- A console's steel deck has a field reserved for channel keys, which only a later version will have. This piece marks and finishes that field on the version without keys.
- Datum: the deck's centre line and the front face of the tray's steel pan, behind the plastic front moulding. The field's centre is on the centre line, 304 mm back.
- Neighbours on the deck: the keyboard's rear edge at 271 mm, screw heads at 290 mm and at least 172 mm to either side, the deck's rear edge at 350 mm.
- The deck below is flat, powder-coated and has no opening here.
- The folded screen passes 5.4 mm above the deck.
- The field must hold a rectangle of at least 240 x 20 mm.
- Load: wiping and the touch of hands.
- 2,000 a year.

Nothing has to be closed or carried, so a film is enough. It is PET, 0.5 mm thick, stuck to the deck, and leaves 4.9 mm to the folded screen.

The outline is a parallelogram 276 mm long and 27 mm high, leaning by 14 mm. A rectangle of 259 x 27 mm fits inside it, more than the keys need. Overall it is 287 mm wide, so its ends stay 28 mm from the nearest screw centres. It runs from 290.5 to 317.5 mm back, well clear of the keyboard.

The corners are rounded to 2 mm, because a sharp corner of film lifts first when the deck is wiped. The shape has no holes, so a simple steel-rule die cuts it.

The model, in FreeCAD:

```python
"""Blank overlay. Covers the place of the optional channel keypad.

Origin: the field's centre, 304 mm behind the datum, on the deck's face; x to the right, y to the rear, z up.
"""

import FreeCAD as App
import Part
from FreeCAD import Vector

BLANK_SIZE = (276, 27, 14)
FILM_T = 0.5


def slanted(size, radius=1):
    """The leaning field of the styling: length, height and lean."""
    w, h, lean = size[0] / 2, size[1] / 2, size[2] / 2
    outline = Part.makePolygon([
        Vector(-w - lean, -h, 0),
        Vector(w - lean, -h, 0),
        Vector(w + lean, h, 0),
        Vector(-w + lean, h, 0),
        Vector(-w - lean, -h, 0),
    ])
    body = Part.Face(outline).extrude(Vector(0, 0, FILM_T))
    corners = [e for e in body.Edges if abs(e.Vertexes[0].Z - e.Vertexes[-1].Z) > FILM_T / 2]
    return body.makeFillet(radius, corners)


film = slanted(BLANK_SIZE, 2)

result = film
Part.show(result)
```
